- Floor of a lift-off flask holder on an orbital shaker. Five glass flasks stand on it.
- It lies on a rubber mat with ribs every 17.5 mm, inside a rim that measures 290 x 258 mm. Datum: centre of the floor.
- Eyelets of 8 mm outside diameter join it to the clear plastic holder above, at (±130,±115) mm. Thumbscrews pass through them.
- Four 6 mm posts, with M3 threads in their lower ends, stand on it at (±60,0) and (0,±56). They support the holder's deck. Nothing may project below the floor there.
- Load: up to 5 kg, plus 0.8 kg for the holder with this floor. At 500 rpm on a 5 mm radius, 5.8 x 13.7 = 79 N acts sideways, shared by four eyelets.
- Wet with culture medium; wiped with detergent or 70% ethanol. Not autoclaved.
- One per shaker: 1,500 a year.

The mat's ribs support this floor almost everywhere, so it needs little stiffness of its own. What it does need is a hard, smooth surface that survives spilt medium and wiping. I chose 304 stainless sheet, laser cut flat and polished; a coating could be scratched by the glass.

**Thickness.** 1 mm is enough. Each eyelet bears on the sheet with 79 / 4 / (8 x 1) = 2.5 MPa. The floor weighs 289 x 257 x 1 x 7.9e-6 = 0.59 kg, and a second millimetre would add 0.59 x 13.7 = 8 N to the force that shakes the machine.

**Outline.** 289 x 257 mm leaves 0.5 mm to the rim on every side, so the holder drops in by hand. 

**Holes.** 8.2 mm at the corners for the 8 mm eyelets. The four 3 mm holes take M3 studs pressed in from below, flush with the underside, and the posts screw onto them.

The model, in build123d:

```python
"""Tray."""

from build123d import *

TABLE_W = 290
TABLE_D = 258
TRAY_T = 1
TRAY_SIZE = (TABLE_W - 1, TABLE_D - 1)
POSTS = [(-60, 0), (60, 0), (0, -56), (0, 56)]
CORNERS = [(x, y) for y in (-115, 115) for x in (-130, 130)]
EYELET_D = 8
BELOW = (Align.CENTER, Align.CENTER, Align.MIN)
CUT = Mode.SUBTRACT


def rod(diameter, low, high, at=((0, 0),), mode=Mode.ADD):
    with Locations([(x, y, low) for x, y in at]):
        Cylinder(diameter / 2, high - low, align=BELOW, mode=mode)


def bore(diameter, low, high, at=((0, 0),)):
    rod(diameter, low, high, at, CUT)


def block(length, width, low, high, at=((0, 0),), mode=Mode.ADD, radius=0, taper=0):
    with BuildSketch(Plane.XY.offset(low)) as sketch, Locations(list(at)):
        RectangleRounded(length, width, radius) if radius else Rectangle(length, width)
    extrude(sketch.sketch, high - low, taper=taper, mode=mode)


with BuildPart() as tray:
    block(*TRAY_SIZE, -TRAY_T, 0, radius=3)
    bore(EYELET_D + 0.2, -TRAY_T, 0, CORNERS)
    bore(3, -TRAY_T, 0, POSTS)

result = tray.part
```
